A patrol robot's welded frame has a lengthwise member on each side, just inside the drive wheels. Design that member. Datum: x forward from the drive axle, z up from the floor, in mm.

- Cross members, 30 wide, butt against its inner face at x −35 and −270.
- On its top, at z 140, stand 30 mm square posts at x 75 and −270, and a 30 mm square cross member at x 175.
- The plate that carries the wheel is welded to its outer face, from x −56 to 80. Inner and outer faces are 30 apart.
- Three removable floors are screwed against its underside, at z 110, with M6 screws at x −270, −225, −80, −35, −6, 154 and 180. Only the underside can be reached then.
- A kerb puts 855 N upward on it through the wheel plate. The force acts at the wheel, 118 outside this member's middle.
- The floors and the body's walls close round it: damp air reaches it, but no wheel spray.
- 400 a year.

All the neighbours meet flat faces 30 mm apart, so I take 30 mm square tube in S235, which welds readily to posts and plate. It is sawn square at both ends, 475 mm long, and ends flush with the rearmost and foremost cross members, at x −285 and 190.

The floors need M6 threads in a wall that nobody can reach from behind. Seven 9 mm holes in the lower wall take rivet nuts, which are set from below. They are drilled in a jig, so that the floors fit any frame.

The wall is 2 mm. With 855 N in the middle of the full length, the moment is 855 × 475 / 4 = 101 Nm. At a section weakened by a 9 mm hole that gives about 70 MPa, under a third of the yield strength. The overhang's twist, 101 Nm as well, adds at most 32 MPa of shear. Powder coat over the finished frame keeps rust off the outside. It hardly reaches into the open tube, but damp air alone takes far less there than the 2 mm wall can spare.

The model, in FreeCAD:

```python
"""Side rail. x counts from the drive axle, y and z from the tube's middle, which lies 125 above the floor."""

import FreeCAD as App
import Part
from FreeCAD import Vector

SIDES = (1, -1)  # left, right
RIVET_NUT = {4: 6, 6: 9}  # holes for rivet nuts


def corners(dx, dy, x=0, y=0):
    return [(x + i * dx / 2, y + j * dy / 2) for j in SIDES for i in SIDES]


def both(spots):
    return [(x, side * y) for side in SIDES for x, y in spots]


TUBE = 30
TUBE_WALL = 2
TUBE_R = 3
RAIL_Y = 185
RAIL_FRONT = 190
RAIL_REAR = -285
MID_CROSS_X = -35
TRAY_SCREWS = both([(x, RAIL_Y) for x in (-225, -80)])
BELLY_SCREWS = both([(x, RAIL_Y) for x in (-270, MID_CROSS_X, 180)])
DOOR_X = 74
DOOR_SCREWS = corners(160, 2 * RAIL_Y, DOOR_X)
RAIL_NUTS = TRAY_SCREWS + BELLY_SCREWS + DOOR_SCREWS


def pad(start, width, height, depth, radius):
    """Bar along x with rounded long edges, centred in y and z."""
    bar = Part.makeBox(depth, width, height, Vector(start, -width / 2, -height / 2))
    return bar.makeFillet(radius, [e for e in bar.Edges if e.BoundBox.XLength > depth / 2])


def holes(z, d, depth, spots):
    """Cutters upward from z, 1 longer at each end."""
    return [Part.makeCylinder(d / 2, depth + 2, Vector(x, y, z - 1)) for x, y in spots]


TUBE_LOW = -TUBE / 2


def tube(start, end, wall=TUBE_WALL):
    outside = pad(start, TUBE, TUBE, end - start, TUBE_R)
    inside = pad(start, TUBE - 2 * wall, TUBE - 2 * wall, end - start, TUBE_R - wall)
    return outside.cut(inside)


def along_rail(spots):
    return [(x, 0) for x, y in spots if y > 0]


rail = tube(RAIL_REAR, RAIL_FRONT)
rail = rail.cut(holes(TUBE_LOW, RIVET_NUT[6], TUBE_WALL, along_rail(RAIL_NUTS)))

result = rail
Part.show(result)
```
